- Gives a tube-built leg prosthesis the shape and feel of a shin and calf under a stocking.
- Datum: floor on the tube's axis, x rearward; mm. The foot toes out 5° from this x, and the knee does not.
- Inside, from below: ankle receiver 52 across at z 123, tapering to a sleeve 34.5 across from z 132 to 164, tube 30 to z 360. Then the knee, 66 wide over its side bars.
- Limits: the foot ends at z 100, and tilts on a pin at z 86, 15° toe-down and 6° toe-up. A knee cap reaches down to z 421 in front. The thigh folds back to 145°.
- Keys must reach four ankle screws at z 120, which slope 14° down and outward; a clamp bolt at x 22, z 368 from the inner side; and two brake screws at z 405 from behind.
- It must stay put in walking, yet slide off for service.
- It carries no load, and the leg is short of mass.
- -10 to 50 °C; 400 a year.

With no load and little mass to spend, I use very light polyurethane foam, 0.04 g/cm³. It is moulded between two halves round cores that draw out at both ends, so calf and bore come out together.

It grips only the connector's sleeve, where the bore is 0.3 to 0.8 mm tighter all round. Elsewhere it is clear: 54 mm round the receiver and 32 mm where the tube begins, opening to 56 mm toward the knee. So it pulls up off the tube by hand, once the knee is off.

The cover starts at z 106, above the foot. That clears the foot toe-up. Toe-down, the cover's rear edge meets the foot's rim from 7° on, and its foam is squeezed by about 4 mm at 11° and 7 mm at 15°. Its top edge drops to z 400 behind, below the brake screws, and to z 404 in front, under the knee cap. Between them the sides rise to z 448 and hide part of the links; the stocking covers the rest. The knee folds freely to 125°. From there to 145° the foam of this cover and of the thigh's is squeezed.

A 14 mm hole on the inner side lets the key in to the clamp bolt. Four 6 mm holes are punched in line with the ankle screws. They are too small to show through a stocking.

The model, in CadQuery:

```python
"""Shin cover. Its x runs rearward along the foot, turned 5 degrees about the tube's axis from the datum's x."""

import math
import cadquery as cq

KNEE_Z, ANKLE_Z = 490, 86  # upper front pivot of the knee and ankle pin
TOE_OUT = 5
FOOT_ROWS = [(26, -177, 72, -43, 41, 2.5, 0.09, 13), (34, -175, 71, -42, 40, 2.4, 0.08, 13), (41, -165, 70, -39, 37, 2.3, 0.03, 12),
             (47, -141, 69, -36, 34, 2.3, -0.02, 8), (53, -108, 68, -34, 33, 2.2, -0.05, 4), (61, -79, 66, -33, 32, 2.3, -0.04, 1),
             (73, -58, 63, -32, 32, 2.4, -0.02), (88, -46, 57, -31, 31, 2.4), (104, -42, 50, -31, 31, 2.3)]
SHIN_ROWS = [(120, -39, 41, -31, 31, 2.2), (140, -37, 35, -31, 31, 2.2), (160, -37, 32, -30, 30, 2.1), (185, -37, 32, -30, 32, 2.1),
             (215, -38, 38, -33, 37, 2.1), (250, -40, 48, -40, 42, 2.1), (285, -42, 57, -46, 46, 2.1), (320, -45, 63, -50, 48, 2.1),
             (350, -47, 64, -52, 50, 2.1), (380, -49, 56, -48, 48, 2.2), (405, -50, 48, -45, 45, 2.3), (425, -51, 45, -44, 45, 2.3),
             (445, -54, 42, -43, 47, 2.3), (470, -56, 43, -42, 48, 2.3)]
THIGH_ROWS = [(488, -62, 47, -47, 54, 2.3), (503, -68, 43, -46, 54, 2.3), (520, -73, 41, -46, 55, 2.3), (537, -73, 42, -48, 57, 2.2),
              (560, -73, 47, -53, 58, 2.2), (590, -74, 52, -59, 60, 2.2), (620, -74, 57, -64, 61, 2.1), (650, -74, 62, -69, 62, 2.1),
              (680, -73, 68, -74, 63, 2.1), (710, -73, 75, -79, 64, 2.1), (750, -73, 84, -86, 65, 2.1)]
ROUND = 32  # points on a section
SHIN_COVER_END = 106
SHIN_COVER_TOP = [(90, 400), (36, 400), (2, 440, 8), (-26, 404), (-90, 404)]  # clears the brake's key, the cap and, up to 125 degrees, the fold
SHIN_ROOM = [(352, -31, 33, -29, 29, 2.4), (395, -43, 37, -38, 38, 2.6), (425, -46, 38, -39, 40, 2.8), (490, -50, 39, -40, 42, 2.8)]
COVER_BORE, COVER_MOUTH, COVER_WAIST, ANKLE_ROOM_D, COVER_GRIP = 32, 56, 168, 54, 0.8
KEY_HOLE = 14
PUNCH_D = 6
PUNCH_L = 60
PYRAMID_TOP = 38.5
PYRAMID_W = 16.5
FLANK = 14
RECEIVER_CONE = 37
SET_SCREW_Z = 34
CLAMP_X = 22
CLAMP_Z = -122
CONNECTOR_WEB = 43
CONNECTOR_TOP = 78
SLEEVE_D = 34.5
QUARTERS = (0, 90, 180, 270)


def sin(degrees):
    return math.sin(math.radians(degrees))


def cos(degrees):
    return math.cos(math.radians(degrees))


def tan(degrees):
    return math.tan(math.radians(degrees))


def even(rows, step):
    """Rows at even steps, on curves that pass through the given ones and never overshoot them."""
    rows = [(*row, 0, 0)[:8] for row in rows]
    spans = [math.hypot(b[0] - a[0], max(abs(v - u) for u, v in zip(a[1:5], b[1:5]))) for a, b in zip(rows, rows[1:])]
    rates = [[(v - u) / h for u, v in zip(a, b)] for a, b, h in zip(rows, rows[1:], spans)]
    slopes = [rates[0], *([2 * p * q / (p + q) if p * q > 0 else 0 for p, q in zip(a, b)] for a, b in zip(rates, rates[1:])), rates[-1]]
    out, count = [], round(sum(spans) / step)
    for i in range(count + 1):
        s, k = i * sum(spans) / count, 0
        while k < len(spans) - 1 and s > spans[k]:
            s, k = s - spans[k], k + 1
        t, h = s / spans[k], spans[k]
        out.append(tuple((1 + 2 * t) * (1 - t) ** 2 * a + t * (1 - t) ** 2 * h * p + t * t * (3 - 2 * t) * b + t * t * (t - 1) * h * q
                         for a, b, p, q in zip(rows[k], rows[k + 1], slopes[k], slopes[k + 1])))
    return tuple(out)


def spot(row, angle):
    z, x0, x1, y0, y1, n, egg, swing = row
    r = (abs(cos(angle)) ** n + abs(sin(angle)) ** n) ** (-1 / n)
    c, s = r * cos(angle), r * sin(angle)
    return cq.Vector((x0 + x1 + (x1 - x0) * c) / 2, (y0 + y1 + (y1 - y0) * s * (1 - egg * c)) / 2 + swing * ((1 - c) / 2) ** 4, z)


def hoop(row):
    ring = [spot(row, 360 * j / ROUND) for j in range(ROUND)]
    half = ROUND // 2
    way = lambda j: ((ring[j + 1] - ring[j - 1]) * 8 - (ring[j + 2] - ring[j - 2])) / 12
    return cq.Wire.assembleEdges([
        cq.Edge.makeSpline((ring + ring)[j:j + half + 1], tangents=[way(j), way(half - j)], parameters=list(range(half + 1)), scale=False)
        for j in (0, half)])


def body(rows, z0=-math.inf, z1=math.inf):
    """The smooth solid through the rows between two heights."""
    return cq.Workplane(obj=cq.Solid.makeLoft([hoop(row) for row in rows if z0 <= row[0] <= z1]))


LEG = even(FOOT_ROWS + SHIN_ROWS + THIGH_ROWS, 10)


def key_ways():
    """Holes bored through the cover, in line with the receiver's set screws."""
    r = PYRAMID_W / 2 - (PYRAMID_TOP - SET_SCREW_Z) * tan(FLANK)
    plane = cq.Plane(origin=(r, 0, ANKLE_Z + SET_SCREW_Z), xDir=(0, 1, 0), normal=(cos(FLANK), 0, -sin(FLANK)))
    way = cq.Workplane(plane).circle(PUNCH_D / 2).extrude(PUNCH_L)
    return [way.rotate((0, 0, 0), (0, 0, 1), q) for q in QUARTERS]


def shin_span():
    """The prism along y between the cover's lower end and its top outline."""
    right, notch, (x, z, r), left, end = SHIN_COVER_TOP
    # where the lines on either side touch the round peak
    a = math.atan2(z - notch[1], x - notch[0]) - math.acos(-r / math.hypot(x - notch[0], z - notch[1]))
    b = math.atan2(left[1] - z, left[0] - x) - math.acos(r / math.hypot(left[0] - x, left[1] - z))
    return (
        cq.Workplane("XZ")
        .moveTo(end[0], SHIN_COVER_END)
        .lineTo(right[0], SHIN_COVER_END)
        .lineTo(*right)
        .lineTo(*notch)
        .lineTo(x + r * math.cos(a), z + r * math.sin(a))
        .threePointArc((x, z + r), (x + r * math.cos(b), z + r * math.sin(b)))
        .lineTo(*left)
        .lineTo(*end)
        .close()
        .extrude(100, both=True)
    )


def connector_room():
    """Clears the receiver; the cover only grips the connector's sleeve, and slides off for service."""
    r = SLEEVE_D / 2 - COVER_GRIP
    return (
        cq.Workplane("XZ")
        .polyline([(0, ANKLE_Z), (ANKLE_ROOM_D / 2 + 0.7, ANKLE_Z), (ANKLE_ROOM_D / 2, ANKLE_Z + RECEIVER_CONE + 2),
                   (r + 0.5, ANKLE_Z + CONNECTOR_WEB + 6), (r, ANKLE_Z + CONNECTOR_TOP + 1), (COVER_BORE / 2, COVER_WAIST),
                   (0, COVER_WAIST)])
        .close()
        .revolve(360, (0, 0, 0), (0, 1, 0))
    )


def tube_room():
    """Round the tube and, above it, round the knee's lower half."""
    bore = cq.Solid.makeCone(COVER_BORE / 2, COVER_MOUTH / 2, SHIN_ROOM[0][0] + 5 - COVER_WAIST, pnt=cq.Vector(0, 0, COVER_WAIST))
    return cq.Workplane(obj=bore).union(body(even(SHIN_ROOM, 12)))


def key_hole():
    """Lets the key reach the knee's clamp bolt."""
    return (
        cq.Workplane("XZ", origin=(CLAMP_X, 0, KNEE_Z + CLAMP_Z))
        .circle(KEY_HOLE / 2)
        .extrude(-70)
        .rotate((0, 0, 0), (0, 0, 1), -TOE_OUT)
    )


cover = (
    body(LEG, 40, KNEE_Z + 10)
    .intersect(shin_span())
    .cut(connector_room())
    .cut(tube_room())
    .cut(key_hole())
)
for way in key_ways():
    cover = cover.cut(way)

result = cover
```
